This is the upper half of a flat 150 ml water tank that hangs under a robot mop's tail; lengths are in mm from the floor under the robot's centre, y back. It closes a tray whose 2.5 mm wall ends at z 14.3 and has a finger notch of radius 22.5 about (0, 147), and it fits a chassis recess with its roof at z 17, bounded by a straight front at y 50.5 and a rear arc of radius 109.5 about (0, 239.5), with four 4 mm wide keys at x ±37 and ±80.5 that stand 1.1 into it. A finger hollow under the same roof opens the arc back to y 137 in the middle. The recess has no outer wall: past radius 149 the robot's belly curves up from the roof, to z 21 over the tray's rim at radius 160.5. The roof has magnets, 6 x 3, at (±105, 68) and (±58, 126) and a hollow for a 9.6 mm rubber plug at (−30, 72) with a tab towards y 84; up to 7 N presses the tank up, 60,000 a year.

Water must stay in and the magnets out of it, so I make one 2.5 mm ABS plate, welded to the tray all round. Its top is at z 16.8, only 0.2 mm below the chassis roof, which keeps each pair of magnets close. A low rib just inside the tray's wall centres the plate for welding. Flat on flat, the seam would have nothing to melt first, and an ultrasonic weld couldn't be trusted to hold water. So a pointed ridge runs under the plate all round, 0.5 mm high and 1 mm wide at its foot, with its middle 0.75 mm out from the tray's inner face, which also clears the notches for the keys.

Four matching magnets sit in pockets open at the top, 3 mm deep. The plate is too thin for that, so bosses hang below and leave 1.4 mm of plastic between magnet and water.

The outline stays about 0.5 mm inside the recess's front and rear walls and follows the tray's rim outside, with notches in the front edge for the keys. At the back the plate runs on over the tray's finger notch, and that overhang is the grip for pulling the tank off. At the plate's full height no finger would get over it, for the chassis roof would be only 0.2 mm above; the tank could be hooked only by its outer rim, where the belly leaves about 4 mm. So the overhang's top is 1 mm lower, at z 15.8, which leaves it 1.5 mm thick. Under the roof at z 17 that gives only 1.2 mm, so the grip needs a change to the chassis too; until that is made, the tank can still be hooked only by its rim. I have asked its designer to raise the roof over the overhang and over the finger hollow behind it by 2 mm, to z 19, which gives fingertips 3.2 mm; with its 2.8 mm wall it then reaches z 21.8, just under the fan duct at z 22. I have also asked for the hollow to run 4 mm further back, to y 141, for the 7.5 mm behind the plate is too narrow for a fingertip.

The 9 mm filler has no collar and ends flush with the ceiling, so no air is trapped and the whole volume fills. Its mouth is bevelled for the plug, and a shallow dish lets a fingernail under the tab.

CAD program (build123d, mm):

```python
"""Tank top. Welded on the tray; it bridges the finger notch as a grip, lowered there to let fingertips over it once the chassis roof is raised too. The filler ends flush with the ceiling, so no air is trapped"""

from collections import namedtuple
from math import radians, tan
from build123d import *

def both(*points):
    """The points on the left side, then their images on the right."""
    return [(side * x, y) for side in SIDES for x, y in points]


SIDES = LEFT, RIGHT = 1, -1
DRAFT, RIB_DRAFT = 1.0, 0.6
MAGNET_D, MAGNET_H, MAGNET_SEAT = 6, 3, 6.15
LEAD_IN = 0.4
TANK_R, TANK_Y, TANK_CORNER, TANK_BAY, TANK_BAY_R = 160.5, 51, 15, (0, 239.5), 110
FINGER, FINGER_R = (0, 147), 22.5
TANK_TOP = 16.8
TANK_WALL = 2.5
RIDGE_W, RIDGE_H, RIDGE_OUT = 1, 0.5, 0.75  # melts first in the weld; its middle lies so far out from the tray's inner face
GRIP_DROP = 1  # the overhang's top lies so far below the plate's
TANK_MAGNETS, FILLER, FILLER_D = both((105, 68), (58, 126)), (-30, 72), 9
TANK_KEYS, TANK_KEY = [x for x, _ in both((37, 0), (80.5, 0))], (5, 1)  # notches in its front edge, on ribs of the chassis
PLUG_TAB = (FILLER[0], FILLER[1] + 12)
Via = namedtuple("Via", "x y")  # a point that an arc passes between its two neighbours
Knee = namedtuple("Knee", "x y")  # a corner that a parabola blends from one neighbour to the other
CUT = Mode.SUBTRACT


def outline(*points, r=0):
    """A closed outline of lines and arcs, its corners rounded by r."""
    with BuildSketch() as sketch:
        with BuildLine():
            for k, point in enumerate(points):
                ahead = points[(k + 1) % len(points)]
                if isinstance(point, Via):
                    ThreePointArc(points[k - 1], tuple(point), ahead)
                elif isinstance(point, Knee):
                    Bezier(points[k - 1], tuple(point), ahead)
                elif not isinstance(ahead, (Via, Knee)):
                    Line(point, ahead)
        make_face()
        if r:
            fillet(sketch.vertices(), r)
    return sketch.sketch


def slab(x0, x1, y0, y1, r=0):
    return outline((x0, y0), (x1, y0), (x1, y1), (x0, y1), r=r)


def discs(d, *points):
    with BuildSketch() as sketch:
        with Locations(*points or [(0, 0)]):
            Circle(d / 2)
    return sketch.sketch


def rounded_off(sketch, r):
    with BuildSketch() as result:
        add(sketch)
        fillet([v for v in result.vertices() if abs(v.Y) > 1e-6], r)
    return result.sketch


def prism(sketch, z0, z1, draft=DRAFT, mode=Mode.ADD, on=Plane.XY):
    """Extrudes the sketch from z0 to z1, narrowing on the way by the draft."""
    way = (0, 0, 1 if z1 > z0 else -1)
    solids = extrude(Pos(0, 0, z0) * sketch, abs(z1 - z0), dir=way, mode=Mode.PRIVATE).solids()
    if draft:
        solids = [s.draft([f for f in s.faces() if abs(f.normal_at().Z) < 1e-6], Plane((0, 0, z0), z_dir=way), draft) for s in solids]
    add([on.location * s for s in solids], mode=mode)


def turned(*profile, half_angle=0, mode=Mode.ADD, on=Plane.XY):
    """Revolves (radius, height) points about z: all round, or by half_angle each side of the nose."""
    section = Rot(0, 0, -90 - half_angle) * Plane.XZ.location * outline(*profile)
    add(on.location * revolve(section, Axis.Z, 2 * half_angle or 360, mode=Mode.PRIVATE), mode=mode)


def posts(points, d, z0, z1, draft=RIB_DRAFT, mode=Mode.ADD):
    """Round posts that rise, or hang, from z0 and are d across at their ends z1."""
    prism(discs(d + 2 * lean(z0, z1, draft), *points), z0, z1, draft, mode)


def holes(points, d, z0, z1, draft=0):
    """Cored holes, d across at their mouths z0."""
    prism(discs(d, *points), z0, z1, draft, CUT)


def lead_in(points, d, z, way, size=LEAD_IN):
    """Chamfers the mouths, at z, of bores that run the way given."""
    end = z + way * (size + 0.1)
    with Locations(*points):
        turned((0, z), (d / 2 + size, z), (d / 2 - 0.1, end), (0, end), mode=CUT)


def lean(z0, z1, draft=DRAFT):
    return abs(z1 - z0) * tan(radians(draft))


def tank_outline(inset=0, front=None, notch=True):
    """front: the inset of the straight edge and the finger notch, where it differs."""
    front = inset if front is None else front
    shape = (discs(2 * (TANK_R - inset)) & slab(-170, 170, TANK_Y + front, 170)) - discs(2 * (TANK_BAY_R + inset), TANK_BAY)
    shape = rounded_off(shape, TANK_CORNER - inset)
    return shape - discs(2 * (FINGER_R + front), FINGER) if notch else shape


def tank_keys(grow=0):
    return Sketch() + [slab(x - TANK_KEY[0] / 2 - grow, x + TANK_KEY[0] / 2 + grow, TANK_Y - 2, TANK_Y + TANK_KEY[1] + grow) for x in TANK_KEYS]


under = TANK_TOP - TANK_WALL
with BuildPart() as top:
    prism(tank_outline(notch=False) - tank_keys(), under, TANK_TOP, 3)
    prism(tank_outline(TANK_WALL + 0.15) - tank_outline(TANK_WALL + 1.45) - slab(-22, 22, 110, 140), under, under - 1.5, 4)
    ridge = TANK_WALL - RIDGE_OUT
    prism(tank_outline(ridge - RIDGE_W / 2) - tank_outline(ridge + RIDGE_W / 2), under, under - RIDGE_H, 42)  # 0.1 wide at its tip
    holes([FINGER], 2 * FINGER_R, TANK_TOP, TANK_TOP - GRIP_DROP, RIB_DRAFT)  # room for fingertips over the grip
    posts(TANK_MAGNETS, MAGNET_D + 3, under, TANK_TOP - MAGNET_H - 1.4)
    holes(TANK_MAGNETS, MAGNET_SEAT, TANK_TOP, TANK_TOP - MAGNET_H)
    holes([FILLER], FILLER_D, TANK_TOP, under, RIB_DRAFT)
    lead_in([FILLER], FILLER_D, TANK_TOP, -1)
    holes([(PLUG_TAB[0], PLUG_TAB[1] + 5)], 14, TANK_TOP, TANK_TOP - 1, 45)  # a nail gets under the plug's tab

result = top.part
```
